This is the body that swings on a handling arm's base and carries its shoulder. Heights are from the swing reducer's bolting face; sideways is from the swing axis.

- Swing reducer, below: Ø204 pilot, 25 mm long, twelve M10 on Ø224.
- Swing motor carrier: Ø194 flange, 10 mm thick, bolted up against a face at 69 mm with eight M6 on Ø180; its Ø166 neck passes upward. On it stands a 130 mm square motor, from 88 to 245 mm.
- Shoulder axis: level, 150 mm forward, 345 mm up. Same reducer, seat 130 mm to the right, facing right. Its motor face is at 42 mm, facing left: Ø110 pilot, four M8 on Ø145.
- Cables loop round the swing reducer between radii 130 and 170 mm, then rise past the motor. Their clips need access.
- Switch dog, in front: a 4 mm plate that trips a limit switch, on a level face at 28 mm, held by two M6 214 mm forward and 13 mm to each side.

The shoulder peaks at 2,695 N m. In a crash a Ø20 pin in the underside, 199 mm forward, takes 29 kN sideways. Both gear rooms hold grease. 1,000 a year.

Two reducer seats at right angles, joined stiffly round a motor and a cable loop, call for a cored casting. Ductile iron gives stiffness and bears the crash without cracking. It is sand-cast, then milled.

A drum of 191 mm radius with a 16 mm deck covers the lower gear room. A ring-shaped room between radii 127 and 174 mm takes the cable loop, and a 47 × 96 mm hand hole in the deck reaches the clips. The shoulder ring, 131 mm in radius, stands on a broad foot, braced by a hollow hood in front and a rib behind. An arch under the rib lets the cables through.

A 22 mm wall between shoulder gears and motor carries the motor's threads and shaft seal. Both reducer bores start with a 20° cone, so that an O-ring slides in uncut.

The crash pin sits 28 mm deep: 29,000 / (20 × 28) = 52 MPa on the iron on average, and several times that at the hole's mouth. A lug thickens the skirt there. Two eye bolts on milled flats lift the arm.

The part in CadQuery (millimetres):

```python
"""Turning head. z = 0 is the foot of the arm's base, 160 mm below the swing reducer's bolting face; x points to the rear, y to the right."""

import math
import cadquery as cq

X, Y, Z = cq.Vector(1, 0, 0), cq.Vector(0, 1, 0), cq.Vector(0, 0, 1)
ORIGIN = (0, 0, 0)
SHOULDER_X, SHOULDER_Z = -150, 505
DRAFT = 1
LEAD_IN = 0.5
PITCH = {3: 0.5, 4: 0.7, 5: 0.8, 6: 1, 8: 1.25, 10: 1.5, 12: 1.75, 16: 2}
ORING_LEAD, ORING_RAMP = 2.5, 20  # length and angle of the lead-in of a bore that takes an O-ring
CLEARANCE = {3: 3.4, 4: 4.5, 5: 5.5, 6: 6.6, 8: 9, 10: 11, 12: 13.5, 16: 18}


def ring(centre, way, circle, count, start=0):
    """Points evenly spaced on a bolt circle."""
    plane = cq.Plane(centre, X, way)
    angles = [math.radians(start + 360 * k / count) for k in range(count)]
    return [plane.toWorldCoords((circle / 2 * math.cos(a), circle / 2 * math.sin(a))).toTuple() for a in angles]


# Patterns of holes: (way out of the face, points, steps), with steps of (diameter, depth)
def tapped(size, depth, way, points, through=False):
    steps = [(size, depth)]
    if not through:
        pitch = PITCH[size]
        steps.append((round(size - pitch + 0.001, 1), depth + 2 * pitch))
    return way, points, steps


def clear(size, depth, way, points):
    return way, points, [(CLEARANCE[size], depth)]


def reamed(d, depth, way, points, through=False):
    return way, points, [(d, depth)] if through else [(d, depth), (d - 0.2, depth + 1)]


BIG_BODY, BIG_SEAT_Z, BIG_MOTOR_Z = 204, 48, 136  # reducer of swivel and shoulder
BIG_CIRCLE, BIG_SCREWS, BIG_SIZE = 224, 12, 10
MOTOR_SIDE, MOTOR_CIRCLE, MOTOR_PILOT = 130, 145, 110
MOTOR_SEAL = (35, 52, 7)
MOTOR_WALL, MOTOR_SEAL_DEPTH = 22, 17
MOTOR_STEPS = [(MOTOR_PILOT, 6), (MOTOR_SEAL[1], MOTOR_SEAL_DEPTH), (44, MOTOR_WALL + 1)]
LOOP_R = 174
SWIVEL_Z = 112  # face of the reducer's carrier
STOP_PIN = (20, 40)
STOP_R = 199
SKIRT_CIRCLE, SWIVEL_ZERO = 400, 30  # at zero a 6 mm pin drops through the head's skirt into the base, at this angle
SKIRT_R, SKIRT_Z, DRUM_R, DECK_Z, DECK_T = 210, SWIVEL_Z + BIG_SEAT_Z, 191, 245, 16
SWIVEL_MOTOR_Z = SWIVEL_Z + BIG_MOTOR_Z
CHEEK_Y, CHEEK_T, CHEEK_FOOT, CHEEK_TOP = 150, 32, 222, 365
EYE_SEAT_X, EYE_SEAT_W, EYE_SEAT_DEPTH, EYE_SEAT_R = (59, 100), 35, 2, 6  # a milled flat under each eye bolt
EYES = [(75, s * 133, CHEEK_TOP - EYE_SEAT_DEPTH) for s in (-1, 1)]
SHOULDER_R, SHOULDER_SEAT_R, SHOULDER_MOTOR_Y = 131, 128, 42
SHOULDER_Y = SHOULDER_MOTOR_Y + BIG_MOTOR_Z  # face of the reducer's carrier
SHOULDER_SEAT_Y = SHOULDER_Y - BIG_SEAT_Z
RING_LUGS = [(SHOULDER_X + s * 84, SHOULDER_Z + 104) for s in (-1, 1)]
DOG_Z = 188
DOG_W = 44
DOG_BOLTS = [(-214, y) for y in (-13, 13)]
DOG_LUG = (-222, -180, -DOG_W / 2, DOG_W / 2, 5)
DECK_GLAND = (123, -86, SWIVEL_MOTOR_Z)
HEAD_CLIP, DECK_CLIP = (138, 0, 172), (-14, 94, 265)
DECK_HOLE = (126, 173, -48, 48)
DECK_BOLTS = [(149, y, DECK_Z) for y in (-55, 55)]
SKIRT_HOLES, SKIRT_PAD = (-150, -120, -90, 60, 90, 120, 150), -52  # angles
GREASE_R = 75
MOTOR_BASE_D, MOTOR_BASE_T, DECK_BORE, CEILING_Z = 194, 10, 166, DECK_Z - DECK_T
MOTOR_BASE_Z = CEILING_Z - MOTOR_BASE_T
MOTOR_BASE_BOLTS = ring((0, 0, CEILING_Z), Z, 180, 8, 22.5)
HOOD_RECESS, HOOD_RECESS_Y = [(-205, 378, 5), (-132, 378, 5), (-184, 424, 12), (-205, 410, 8)], -36
SHIPPING_PAD = (-100, 36, 244, 356, 12)
SHOULDER_GREASE = [(SHOULDER_X - GREASE_R, SHOULDER_MOTOR_Y, SHOULDER_Z), (SHOULDER_X, SHOULDER_MOTOR_Y, SHOULDER_Z + GREASE_R)]
# (way out of the face, centre, steps of (diameter, depth), the step with an O-ring)
HEAD_SEATS = {
    "swivel case": (-Z, (0, 0, SKIRT_Z), [(BIG_BODY, 28)], 0),
    "motor base": (-Z, (0, 0, MOTOR_BASE_Z), [(MOTOR_BASE_D, MOTOR_BASE_T), (DECK_BORE, MOTOR_BASE_T + DECK_T + 1)], 1),
    "shoulder case": (Y, (SHOULDER_X, SHOULDER_SEAT_Y, SHOULDER_Z), [(BIG_BODY, 28)], 0),
    "shoulder motor": (-Y, (SHOULDER_X, SHOULDER_MOTOR_Y, SHOULDER_Z), MOTOR_STEPS, None)}
HEAD_HOLES = {
    "swivel case": tapped(BIG_SIZE, 20, -Z, ring((0, 0, SKIRT_Z), Z, BIG_CIRCLE, BIG_SCREWS)),
    "stop": reamed(STOP_PIN[0], DOG_Z - SKIRT_Z, -Z, [(-STOP_R, 0, SKIRT_Z)]),
    "skirt": clear(5, 23, -Z, [p for a in SKIRT_HOLES for p in ring((0, 0, SKIRT_Z), Z, SKIRT_CIRCLE, 1, a)]),  # for further dogs
    "zero": reamed(6, 23, -Z, ring((0, 0, SKIRT_Z), Z, SKIRT_CIRCLE, 1, SWIVEL_ZERO), True),
    "loop clip": tapped(6, HEAD_CLIP[2] - SKIRT_Z, -Z, [(*HEAD_CLIP[:2], SKIRT_Z)], True),
    "deck cover": tapped(5, 9, Z, DECK_BOLTS),
    "motor base": tapped(6, 10, -Z, MOTOR_BASE_BOLTS),
    "gland": tapped(36, SWIVEL_MOTOR_Z - CEILING_Z, -Z, [(*DECK_GLAND[:2], CEILING_Z)], True),
    "deck clip": tapped(6, 10, Z, [DECK_CLIP]),
    "eyes": tapped(12, 24, Z, EYES),
    "dog": tapped(6, 11, Z, [(x, y, DOG_Z) for x, y in DOG_BOLTS]),
    "shoulder case": tapped(BIG_SIZE, 20, Y, ring((SHOULDER_X, SHOULDER_SEAT_Y, SHOULDER_Z), Y, BIG_CIRCLE, BIG_SCREWS)),
    "shoulder motor": tapped(8, 15, -Y, ring((SHOULDER_X, SHOULDER_MOTOR_Y, SHOULDER_Z), Y, MOTOR_CIRCLE, 4, 45)),
    "shoulder grease": tapped(6, MOTOR_WALL, -Y, SHOULDER_GREASE, True),
    "lugs": tapped(8, 14, -Y, [(x, 64, z) for x, z in RING_LUGS]),
    "shipping pad": tapped(10, 18, -Y, [(x, -CHEEK_Y - 2, z) for x in (-82, 18) for z in (260, 340)])}
SKETCH_PLANE = {
    "X": lambda v: cq.Workplane("YZ", origin=(v, 0, 0)),
    "Y": lambda v: cq.Workplane("XZ", origin=(0, v, 0)),
    "Z": lambda v: cq.Workplane("XY", origin=(0, 0, v))}


def corners(points):
    """The corner circles (x, y, r) of an anticlockwise polygon of (x, y, corner radius); r is negative at a hollow corner."""
    circles = []
    for a, b, c in zip(points[-1:] + points[:-1], points, points[1:] + points[:1]):
        here, r = cq.Vector(*b[:2]), b[2] if len(b) > 2 else 0
        u, v = (cq.Vector(*a[:2]) - here).normalized(), (cq.Vector(*c[:2]) - here).normalized()
        centre = here + (u + v) * (r / abs(u.cross(v).z)) if r else here
        circles.append((centre.x, centre.y, math.copysign(r, -u.cross(v).z)))
    return circles


def oblong(x0, x1, y0, y1, r=0):
    return corners([(x0, y0, r), (x1, y0, r), (x1, y1, r), (x0, y1, r)])


def centred(length, width, r, x=0, y=0):
    return oblong(x - length / 2, x + length / 2, y - width / 2, y + width / 2, r)


def tangents(circles):
    """The straight stretches, as (start, end), of a band laid anticlockwise round the circles."""
    lines = []
    for (x0, y0, r0), (x1, y1, r1) in zip(circles, circles[1:] + circles[:1]):
        a = math.atan2(y1 - y0, x1 - x0) - math.acos((r0 - r1) / math.hypot(x1 - x0, y1 - y0))
        lines.append(((x0 + r0 * math.cos(a), y0 + r0 * math.sin(a)), (x1 + r1 * math.cos(a), y1 + r1 * math.sin(a))))
    return lines


def outline(sketch, circles, inset=0):
    """Draws that band on a workplane."""
    circles = [(x, y, r - inset) for x, y, r in circles]
    if len(circles) == 1:
        x, y, r = circles[0]
        return sketch.moveTo(x, y).circle(r)
    lines = tangents(circles)
    sketch = sketch.moveTo(*lines[0][0]).lineTo(*lines[0][1])
    for circle, (start, end) in zip(circles[1:], lines[1:]):
        if circle[2]:
            sketch = sketch.tangentArcPoint(start, relative=False)
        sketch = sketch.lineTo(*end)
    if circles[0][2]:
        sketch = sketch.tangentArcPoint(lines[0][0], relative=False)
    return sketch.close()


def prism(circles, axis, start, end):
    """Extrudes an outline along X, Y or Z."""
    length = start - end if axis == "Y" else end - start  # the XZ plane faces -Y
    return outline(SKETCH_PLANE[axis](start), circles).extrude(length)


def drafted(circles, axis, start, end, edge=0):
    """An outline drawn with draft from start to end, where its rim is rounded."""
    lean, way = math.tan(math.radians(DRAFT)), math.copysign(1, end - start)
    wires = [outline(SKETCH_PLANE[axis](start + way * h), circles, h * lean).val() for h in (0, abs(end - start))]
    pad = cq.Workplane(obj=cq.Solid.makeLoft(wires, True))
    if edge:
        pad = pad.faces((">" if end > start else "<") + axis).edges().fillet(edge)
    return pad


def edges_at(part, *points):
    edges = part.edges().vals()
    return [min(edges, key=lambda edge: (edge.positionAt(0.5) - cq.Vector(*point)).Length) for point in points]


def spin(profile, origin=ORIGIN, way=Z):
    """Revolves a polygon of (radius, height, corner radius) about an axis."""
    sketch = cq.Workplane(cq.Plane(origin, X, X.cross(way)))
    return outline(sketch, corners(profile)).revolve(360, (0, 0, 0), (0, 1, 0))


def rod(d, start, end, origin=ORIGIN, way=Z):
    return cq.Workplane(cq.Plane(origin, X, way)).workplane(offset=start).circle(d / 2).extrude(end - start)


def bore(body, seats):
    """Cuts stepped seats, each step with its lead-in."""
    for way, centre, steps, sealed in seats:
        line, top = [(0, 0)], 0
        for k, (d, depth) in enumerate(steps):
            wide, long = (ORING_LEAD * math.tan(math.radians(ORING_RAMP)), ORING_LEAD) if k == sealed else (LEAD_IN, LEAD_IN)
            line += [(d / 2 + wide, top), (d / 2, top + long), (d / 2, depth)]
            top = depth
        body = body.cut(spin(line + [(0, top)], centre, -way))
    return body


def drill(body, patterns):
    """Cuts patterns of holes."""
    tools = cq.Workplane()
    for way, points, steps in patterns:
        line, top = [(0, 0)], 0
        for d, depth in steps:
            line += [(d / 2, top), (d / 2, depth)]
            top = depth
        for point in points:
            tools = tools.add(spin(line + [(0, top)], point, -way))
    return body.cut(tools)


def head_tower():
    """The shoulder ring on its foot, and the hood that braces it, both leaning out of the drum."""
    seat = SHOULDER_SEAT_Y - 2
    hood = prism(corners([(-140, 230), (70, 230), (70, 434), (-22, 434, 16), (-80, 346, 20), (-140, 346)]), "X", -290, -124)
    tower = (
        drafted([(SHOULDER_X, SHOULDER_Z, SHOULDER_R), (-150, 236, 26), (-82, 236, 26)], "Y", seat, SHOULDER_MOTOR_Y + 2, 22)
        .union(hood)
        .intersect(prism(corners([(-330, 200), (0, 200), (0, 700), (-375, 700), (-188, 288, 40), (-188, 225), (-330, 225)]), "Y", -200, 200))  # leaning front
        .intersect(spin([(0, 232), (DRUM_R - 3, 232), (DRUM_R - 3, 280, 60), (340, 505), (340, 700), (0, 700)]))
        .union(rod(2 * SHOULDER_SEAT_R, seat - 4, SHOULDER_SEAT_Y, (SHOULDER_X, 0, SHOULDER_Z), Y))  # seat of the reducer
        .union(prism(centred(MOTOR_SIDE + 4, MOTOR_SIDE + 4, 14, SHOULDER_X, SHOULDER_Z), "Y", SHOULDER_MOTOR_Y, seat - 4))  # seat of the motor
    )
    for point in SHOULDER_GREASE:
        tower = tower.union(rod(18, 0, 10, point, Y))
    for x, z in RING_LUGS:
        tower = tower.union(drafted([(x, z, 14), ((2 * SHOULDER_X + 3 * x) / 5, z + 4, 14)], "Y", seat - 3, 64, 4))
    return (
        tower
        .union(drafted(corners([(-110, 236, 8), (56, 236, 8), (56, 358, 10), (14, 478, 50), (-14, 512, 40), (-48, 590, 8), (-110, 560, 8)]), "Y", seat - 1, 102, 6))  # rear rib
        .cut(prism(oblong(-118, 4, 225, 326, 24), "Y", 20, 140))  # arch for the conduit
        .cut(spin([(0, 230), (101, 230), (101, 380, 30), (84, 432, 10), (0, 436)]))  # room for the swivel motor
    )


def head_cheek():
    """The side wall that carries an eye bolt."""
    wall = drafted(corners([(-114, -CHEEK_Y, 20), (116, -CHEEK_Y, 12), (146, CHEEK_T - CHEEK_Y + 4, 6), (-148, CHEEK_T - CHEEK_Y + 4, 6)]), "Z", CHEEK_FOOT - 6, CHEEK_TOP + 10)
    return wall.intersect(prism(corners([(-170, 200), (175, 200), (92, CHEEK_TOP, 6), (-170, CHEEK_TOP)]), "Y", -160, -100))


def head_form():
    cheek = head_cheek()
    short_cheek = cheek.mirror("XZ").cut(prism(corners([(-200, 200), (-8, 200), (44, 380), (-200, 380)]), "Y", 100, 160))
    flat = prism(corners([(CHEEK_Y - 1, CHEEK_FOOT, 6), (220, CHEEK_FOOT - 10), (220, 260), (CHEEK_Y - 2, 260)]), "X", -200, 200)
    form = (
        spin([(0, SKIRT_Z), (SKIRT_R, SKIRT_Z), (SKIRT_R - 0.5, 177, 4), (DRUM_R + 1, 183, 12), (DRUM_R - 0.5, DECK_Z, 6), (0, DECK_Z)])  # skirt and drum
        .cut(flat)
        .cut(flat.mirror("XZ"))
        .union(cheek)
        .union(short_cheek)
        .union(head_tower())
        .union(drafted(oblong(*SHIPPING_PAD), "Y", 10 - CHEEK_Y, -CHEEK_Y - 2))  # pad for the shipping bracket
        .union(drafted(oblong(-184, -122, 312, 342, 6), "Y", -60, -126, 3))  # pad for an optional shoulder stop
        .union(drafted(oblong(*DOG_LUG), "Z", SKIRT_Z, DOG_Z))  # lug for the dog
    )
    for (x, y, z), r in ((DECK_GLAND, 25), (DECK_CLIP, 9)):
        form = form.union(drafted([(x, y, r)], "Z", DECK_Z - 2, z))
    feet = (5, -115, DECK_Z), (-188, -9, DECK_Z - 1), (-124, -35, DECK_Z), (3, -CHEEK_Y, CHEEK_FOOT + 2)
    ribs = (-124, 44, 340), (-32, 102, 406), (56, 115, 301), (22, 127, 305)
    form = form.newObject(edges_at(form, *feet, *ribs)).fillet(4)
    return (
        form
        .union(drafted(oblong(170, 203, -42, 42, 6), "Z", 170, 195, 3).rotate((0, 0, 0), (0, 0, 1), SKIRT_PAD))  # low pad on the skirt
        .cut(drafted(corners(HOOD_RECESS), "Y", -80, HOOD_RECESS_Y, 3))  # recess under the shoulder motor
    )


def head_rooms():
    depth = BIG_MOTOR_Z - BIG_SEAT_Z
    gears = [(0, -10), (BIG_BODY / 2 - 3, -10), (BIG_BODY / 2 - 3, depth - MOTOR_WALL, 8), (18, depth - MOTOR_WALL), (18, depth + 10), (0, depth + 10)]
    hood = (
        prism(corners([(-172, 247, 8), (-110, 247), (-110, 418), (-228, 418, 8), (-172, 292, 20)]), "Y", -100, 44)
        .intersect(prism(corners([(-40, 240), (50, 240), (50, 420), (-12, 420, 10), (-68, 334, 16), (-40, 280, 20)]), "X", -240, -100))
        .cut(prism(oblong(-90, HOOD_RECESS_Y + 12, HOOD_RECESS[0][1] - 12, 440, 12), "X", -240, -100))  # wall behind the recess
    )
    foot = (
        prism(corners([(-154, 290, 10), (-98, 290), (-98, 420), (-224, 420)]), "Y", 30, 100)
        .cut(rod(BIG_BODY + 20, 0, 130, (SHOULDER_X, 0, SHOULDER_Z), Y))
    )
    rooms = spin([(127, 150), (LOOP_R, 150), (LOOP_R, CEILING_Z, 6), (127, CEILING_Z, 6)])  # ring for the cable loop
    for side in (-1, 1):
        rooms = rooms.cut(prism(oblong(side * 164 - 30, side * 164 + 30, CHEEK_FOOT - 18, 260, 8), "X", -200, 200))
    return (
        rooms
        .cut(prism([(116, 0, 14), (*HEAD_CLIP[:2], 8)], "Z", 140, HEAD_CLIP[2]))  # ledge for the clip
        .union(prism(oblong(*DECK_HOLE, 12), "Z", CEILING_Z - 8, DECK_Z + 10))
        .union(spin([(0, 150), (BIG_BODY / 2 - 3, 150), (BIG_BODY / 2 - 3, MOTOR_BASE_Z, 1), (80, MOTOR_BASE_Z), (80, DECK_Z + 10), (0, DECK_Z + 10)]))
        .union(spin(gears, (SHOULDER_X, SHOULDER_SEAT_Y, SHOULDER_Z), -Y))
        .union(hood)
        .union(foot)
    )


head = head_form().cut(head_rooms())
for _, y, z in EYES:  # seats of the eye bolts
    head = head.cut(prism([(x, z + EYE_SEAT_R, EYE_SEAT_R) for x in EYE_SEAT_X], "Y", y - EYE_SEAT_W / 2, y + EYE_SEAT_W / 2))
head = bore(head, HEAD_SEATS.values())
head = drill(head, HEAD_HOLES.values())

result = head
```
